- Guides the chromed 50 mm rod of a spring balancer where it leaves its can. The spring force runs along the rod; allow 500 N sideways.
- Stroke 148 mm, many times an hour, in dust and weld spatter. Grease must be renewable from outside.
- Mounting: a lid 30 mm thick at its middle, with a 72 mm bore and four M6 threads on a 91 mm circle. Datum is the lid's outer face.
- Carries a pressed-in bronze bush, 50 mm bore and 60.1 mm outside, and a rod wiper 50 × 60 × 7 mm.
- Inside the can there is free space 150 mm across. Outside, the rod's eye comes as near as 36 mm to the datum at work. Until the balancer is pinned to the arm, its springs hold the eye against the guide's outer face with 20 kN.
- One per robot, 400 robots a year.

Side load is small but the stroke is constant, so the guide gets a long bush and a grease store. It is turned from C45 hollow bar.

The body, 71.92 mm across, reaches 70 mm in from the datum, well past the lid. This gives a bush seat 74 mm long. At 500 N the bush sees 500 / (50 × 74) = 0.14 MPa on average.

The bush is 0.1 mm larger than its 60 mm seat. Pressing it in swells the body by about 0.035 mm. Of a spigot's usual 0.04 mm of play in the lid's bore, that would leave only 0.005 mm, too little for any shop tolerance. The body is therefore turned 0.08 mm smaller than the bore, and keeps 0.045 mm of play once the bush is in.

The flange is 110 mm across and 22 mm thick, which leaves 14 mm to the eye at work. It holds the wiper in a 7 mm deep seat. Between bush and wiper an 11 mm length is bored to 54 mm, so a 2 mm ring of grease surrounds the rod. An M10 port in the flange's rim feeds it through a 5 mm drilling, placed between two of the screws.

The M6 heads sit in 7 mm counterbores.

Until the balancer is pinned, the eye's foot, 51 × 52 mm where it is flat, rests on the flange. Only its four corners reach past the wiper's seat, about 130 mm² in all. The face there bears 20,000 / 130 = 154 MPa, about half of the 305 MPa at which normalised C45 yields.

The model, in build123d:

```python
"""Rod guide. z runs along the rod, out of the can; the datum, the lid's outer face, lies at z = 380."""

import math
from collections import namedtuple
from build123d import *

Holes = namedtuple("Holes", "way points kind d depth fine", defaults=[None])  # kind: drill, tap, ream or counterbore; fine: a pitch other than the coarse one
Turned = namedtuple("Turned", "start outside inside grooves edge", defaults=[(), (), 0.5])  # steps (diameter, up to z); grooves (diameter, from, to)
WAY = {"+X": Vector(1, 0, 0), "-X": Vector(-1, 0, 0), "+Y": Vector(0, 1, 0), "-Y": Vector(0, -1, 0), "+Z": Vector(0, 0, 1), "-Z": Vector(0, 0, -1)}
PITCH = {3: 0.5, 4: 0.7, 5: 0.8, 6: 1, 8: 1.25, 10: 1.5, 12: 1.75, 16: 2, 30: 2}


def evenly(count, first=0):
    return [first + k * 360 / count for k in range(count)]


def polar(radius, angle, centre=(0, 0)):
    return centre[0] + radius * math.cos(math.radians(angle)), centre[1] + radius * math.sin(math.radians(angle))


def circle_of(d, angles, centre=(0, 0)):
    return [polar(d / 2, angle, centre) for angle in angles]


def spot(axis, level, point=(0, 0)):
    """A point of a view in space. Views: along X (y, z), along Y (x, z), along Z (x, y)."""
    u, v = point[:2]
    return {"X": (level, u, v), "Y": (u, level, v), "Z": (u, v, level)}[axis[-1]]


def holes(way, level, points, kind, d, depth):
    return Holes(way, [spot(way, level, point) for point in points], kind, d, depth)


O = (0, 0)
PLAY = 0.04  # off a spigot
CLEAR = {3: 3.4, 4: 4.5, 5: 5.5, 6: 6.6, 8: 9, 10: 11, 12: 13.5, 16: 17.5, 20: 22}
COUNTERBORE = {5: 10, 6: 11, 8: 15, 10: 18, 12: 20}
PLUG = 10
CAN_FRONT = 380
GUIDE_BORE, GUIDE_SCREWS = 72, circle_of(91, evenly(4, 45))
ROD_D = 50
GUIDE_FACE, BUSH_END, WIPER = CAN_FRONT + 22, CAN_FRONT + 4, (ROD_D, 60, 7)  # a ring of grease lies between the bush and the wiper
ROD_GUIDE = Turned(CAN_FRONT - 70, [(GUIDE_BORE - 2 * PLAY, CAN_FRONT), (110, GUIDE_FACE)], [(60, BUSH_END), (54, GUIDE_FACE - WIPER[2]), (WIPER[1], GUIDE_FACE)], edge=1)  # pressing the bush in takes nearly half of the play
GUIDE_HOLES = [holes("+Z", GUIDE_FACE, GUIDE_SCREWS, "drill", CLEAR[6], 23), holes("+Z", GUIDE_FACE, GUIDE_SCREWS, "counterbore", COUNTERBORE[6], 7)]
GUIDE_GREASE = [holes("+X", 55, [(0, BUSH_END + 6)], "tap", PLUG, PLUG), holes("+X", 55, [(0, BUSH_END + 6)], "drill", 5, 30)]


def rounded_corners(points):
    """For each corner of an outline: where its arc starts, its middle and its end."""
    flat = [Vector(*point[:2]) for point in points]
    arcs = []
    for before, corner, after, point in zip(flat[-1:] + flat[:-1], flat, flat[1:] + flat[:1], points):
        radius = point[2] if len(point) > 2 else 0
        back, on = (before - corner).normalized(), (after - corner).normalized()
        half = math.radians(back.get_angle(on)) / 2
        reach = radius / math.tan(half)
        arcs.append((corner + back * reach, corner + (back + on).normalized() * (radius / math.sin(half) - radius), corner + on * reach) if radius else (corner, corner, corner))
    return arcs


def outline(points):
    """A sketch of lines and tangent arcs."""
    arcs = rounded_corners(points)
    with BuildSketch() as sketch:
        with BuildLine():
            for (start, middle, end), (following, _, _) in zip(arcs, arcs[1:] + arcs[:1]):
                if (end - start).length > 1e-6:
                    ThreePointArc(start, middle, end)
                if (following - end).length > 1e-6:
                    Line(end, following)
        make_face()
    return sketch.sketch.face()


def facing(way, origin):
    """A plane whose z is that way, with x along the first direction of the view."""
    if isinstance(way, str):
        return Plane(origin, x_dir=(0, 1, 0) if way[1] == "X" else (1, 0, 0), z_dir=WAY[way])
    return Plane(origin, x_dir=(0, 1, 0), z_dir=way)


def spun(axis, profile, centre=O):
    """A profile of (radius, level) revolved about an axis."""
    with BuildPart() as part:
        revolve(Plane.XZ * outline(profile), Axis.Z)
    return facing("+" + axis, spot(axis, 0, centre)) * part.part


def ring(inner, outer, start, end):
    return spun("Z", [(inner / 2, start), (outer / 2, start), (outer / 2, end), (inner / 2, end)])


def drill_size(feature):
    """Diameter and full depth of the drill that opens a hole."""
    if feature.kind == "tap":
        pitch = feature.fine or PITCH[feature.d]
        return round(feature.d - pitch + 0.001, 1), feature.depth + 2 * pitch
    return (round(feature.d - 0.15, 2), feature.depth + 0.5) if feature.kind == "ream" else (feature.d, feature.depth)


def hole_cutters(features):
    cutters = []
    for feature in features:
        d, depth = drill_size(feature)
        point = 0 if feature.kind == "counterbore" else d / 2 / math.tan(math.radians(70 if d < 25 else 59))
        widened = [(feature.d / 2, -feature.depth), (d / 2, -feature.depth)] if d < feature.d else []
        cutter = spun("Z", [(0, 0), (feature.d / 2, 0), *widened, (d / 2, -depth), (0, -depth - point)])
        cutters += [facing(feature.way, at) * cutter for at in feature.points]
    return cutters


def contour(turned, inside=False):
    """The (radius, z) line of a turned piece's outside or bore, with a lead-in chamfer on every proud corner."""
    steps, sign, line, z = turned.inside if inside else turned.outside, -1 if inside else 1, [], turned.start
    for k, (d, end) in enumerate(steps):
        proud = [not 0 <= n < len(steps) or sign * (d - steps[n][0]) > 4 * turned.edge for n in (k - 1, k + 1)]
        line += [(d / 2 - sign * turned.edge, z), (d / 2, z + turned.edge)] if proud[0] else [(d / 2, z)]
        line += [(d / 2, end - turned.edge), (d / 2 - sign * turned.edge, end)] if proud[1] else [(d / 2, end)]
        z = end
    return line


def diameter_at(turned, z):
    return next(d for d, end in turned.outside if z <= end)


def keyseat_length(key):
    return key.length if key.form == "A" else key.length + key.width


turned = ROD_GUIDE
drilled = GUIDE_HOLES + GUIDE_GREASE
keys = ()

outside = contour(turned)
bore = contour(turned, inside=True) or [(0, turned.start), (0, outside[-1][1])]
with BuildPart() as part:
    revolve(Plane.XZ * outline(outside + bore[::-1]), Axis.Z)
    for d, start, end in turned.grooves:
        add(ring(d, diameter_at(turned, (start + end) / 2), start, end), mode=Mode.SUBTRACT)
    for key, z in keys:
        with BuildSketch(Plane.YZ.offset(round(diameter_at(turned, z)) / 2 - key.sunk)):
            with Locations((0, z)):
                SlotOverall(keyseat_length(key), key.width, rotation=90)
        extrude(amount=key.height, mode=Mode.SUBTRACT)
    if drilled:
        add(hole_cutters(drilled), mode=Mode.SUBTRACT)

result = part.part
```
